This part joins a gearmotor to a driven wheel on a small indoor car. We need 4,000 a year.

Measure from the motor's mounting face. A 9 mm collar on the shaft ends at 6.9 mm. The shaft is 6 mm, with a flat that leaves 5.5 across, from 9 mm to its tip at 21. The wheel has a 12.2 mm hexagon socket, 4 mm deep, whose floor must sit at 27.3 mm. An M4 screw through the wheel enters 5.5 mm beyond that floor.

The motor stalls at 0.15 N m, in both directions. Builders fit it with a hex key, and must be able to take it off again.

The wheel wants a 12 mm hexagon, so I start from 12 mm hexagon bar and turn only the motor end, to 11 mm round. Brass C360 cuts and taps cleanly and does not rust.

The piece is 18 mm long, from 9.3 to 27.3 mm off the motor face, which leaves 2.4 mm to the shaft's collar. The 6 mm bore is 12.4 deep for 11.7 of shaft. Beyond it the hole goes on as the M4 thread for the wheel screw, whose end stops 0.8 mm short of the shaft.

An M4 set screw, 5 mm from the inner end, bears on the flat. At stall its flat tip, 2.5 mm across and so with a lever of 1.25 mm, takes 120 N. The wall there is 2.5 mm, so a 3 mm screw ends flush. The hexagon is 6 mm long for a 4 mm socket, with chamfered corners to lead it in.

The model, in CadQuery:

```python
"""Hex coupler. z = 0 is its inner end, 9.3 mm off the motor's mounting face, and z points to the wheel."""

import math
import cadquery as cq

SHAFT_D = 6
COUPLER_D = 11
COUPLER_LONG = 18
COUPLER_BORE = 12.4
HEX_LONG = 6
SET_SCREW_AT = 5
HEX_AF = 12

corner_r, hex_z = HEX_AF / math.sqrt(3), COUPLER_LONG - HEX_LONG
turned = (
    cq.Workplane("XZ")
    .polyline([
        (SHAFT_D / 2 + 0.3, 0), (COUPLER_D / 2 - 0.4, 0), (COUPLER_D / 2, 0.4), (COUPLER_D / 2, hex_z), (corner_r + 0.1, hex_z + 0.8),
        (corner_r + 0.1, COUPLER_LONG - 0.7), (HEX_AF / 2 - 0.2, COUPLER_LONG), (2, COUPLER_LONG), (2, COUPLER_BORE + 0.6),
        (SHAFT_D / 2, COUPLER_BORE), (SHAFT_D / 2, 0.3),
    ])
    .close()
    .revolve(360, (0, 0, 0), (0, 1, 0))
)
set_screw = cq.Workplane("XZ", origin=(0, 0, SET_SCREW_AT)).circle(4 / 2).extrude(-COUPLER_D)  # tapped M4 for the set screw

result = (
    cq.Workplane("XY")
    .polygon(6, 2 * corner_r)
    .extrude(COUPLER_LONG)
    .intersect(turned)
    .cut(set_screw)
)
```
